- Houses a getter, a pellet that soaks up the last gas in a gauge's sealed vacuum room. Datum: the outer face of the room's cover.
- Cover: alloy 625, with a round recess 9.9 mm across and 1.2 mm deep. A 3 mm port in its floor leads to the vacuum.
- On that floor lies a dust screen, 9.5 mm across and 0.2 mm thick. It must be held down all round, or dust from the pellet gets past.
- Pellet: 7.5 mm across, 4 mm high. A coil spring 7 mm across stands on the screen and pushes the pellet outward; its fitted length is 4.2 mm.
- A circuit board will sit with its underside 10 mm above the datum.
- The pellet is woken once by induction from outside: 10 minutes at 450 °C, while the cover is at 150 °C and should stay cool.
- Air outside, vacuum inside, for years at 80 °C.
- Make 1,500 yearly.

Heat is the hard part: the pellet must reach 450 °C a few millimetres from a cover at 150 °C. So the wall is only 0.5 mm thick, 8.7 mm outside and 7.7 mm inside. Over the 3.2 mm between pellet and foot it passes about 18 W/m K x 12.9 mm² x 300 K / 3.2 mm = 22 W. A 1 mm wall would pass twice that into the cover. Air pressure stresses the thin wall by only about 1 MPa.

The foot is wider, 9.8 mm, and 1 mm high. It fills the recess above the screen, so its top lies level with the cover and the seam can be welded from above. Its underside overlaps the screen by 0.9 mm all round and clamps it.

The inside is 8.2 mm deep, which is spring plus pellet. The spring holds the pellet against the closed end, 0.8 mm thick. The cup stands 8 mm above the cover, 2 mm under the board.

It is turned from 316L, which welds to the cover and holds vacuum; the bore opens to one end.

The part in build123d (millimetres):

```python
"""Getter cup. z = 0 is the underside of the foot, 1 mm below the cover's outer face; z points outward."""

from build123d import *

GETTER_H = 4
GETTER_SPRING_L = 4.2
WELL_D = 9.9
WELL_DEPTH = 1.2
SCREEN_T = 0.2
CUP_D, CUP_BORE, CUP_H, CUP_DEPTH, CUP_FOOT_D = 8.7, 7.7, 9, GETTER_SPRING_L + GETTER_H, WELL_D - 0.1


def section(*corners):
    """Half section of a round piece, from (diameter, height) corners."""
    with BuildSketch(Plane.XZ) as sketch:
        Polygon(*[(d / 2, z) for d, z in corners], align=None)
    return sketch.sketch


def ring(outer, bore, height, z=0):
    return section((bore, z), (outer, z), (outer, z + height), (bore, z + height))


with BuildPart() as cup:  # the thin wall keeps the heat of activation from the cover
    revolve(section((CUP_BORE, 0), (CUP_D, 0), (CUP_D, CUP_H), (0, CUP_H), (0, CUP_DEPTH), (CUP_BORE, CUP_DEPTH)))
    revolve(ring(CUP_FOOT_D, CUP_BORE, WELL_DEPTH - SCREEN_T))

result = cup.part
```
